Four feet hold an espresso grinder 16 mm above the bar, measured to the underside of its base plate, so we need 40,000 a year. Each is fixed from below by an M5 × 16 button-head screw (head 9.5 across, 2.75 high) that passes the 2 mm plate and must reach about 10 mm into the thread above it, and each carries a bonded rubber pad, 26 mm across and 2 thick with an 11 mm hole. The machine, its beans and a leaning hand weigh about 220 N, which two feet may have to carry on an uneven bar; a loose tray slides past 17 mm to the side of the front feet's axes and stops 15 mm ahead of them, and the feet are in plain sight and wiped daily.

Plate and pad leave 14 mm for the foot. I turn it from 6061-T6 aluminium bar, 28 mm across, face its seat in a second chucking and polish it, since it shows and gets wet. It clears the tray by 3 mm at the side and 1 mm in front.

The screw sets the inside. An 11 mm bore, 10 deep, swallows the head and lets a key in through the pad's hole of the same size. It leaves a 4 mm seat with a 5.5 mm hole, so 16 − 4 − 2 = 10 mm of screw reaches the thread.

Load hardly matters: 110 N on the ring between 28 and 11 mm, 521 mm², is 0.2 MPa. The diameter leaves a 1 mm margin round the pad, and 0.5 mm chamfers take off the sharp edges.

The model, in CadQuery:

```python
"""Foot."""

import cadquery as cq

SHELL_Z = 18
BASE_T = 2
FOOT_D = 28
FOOT_BORE = 11
FOOT_SEAT = 4
PAD_T = 2
FOOT_H = SHELL_Z - BASE_T - PAD_T

result = (
    cq.Workplane("XY")
    .circle(FOOT_D / 2)
    .extrude(FOOT_H)
    .edges("%CIRCLE")
    .chamfer(0.5)
    .faces("<Z")
    .workplane()
    .cboreHole(5.5, FOOT_BORE, FOOT_H - FOOT_SEAT)
)
```
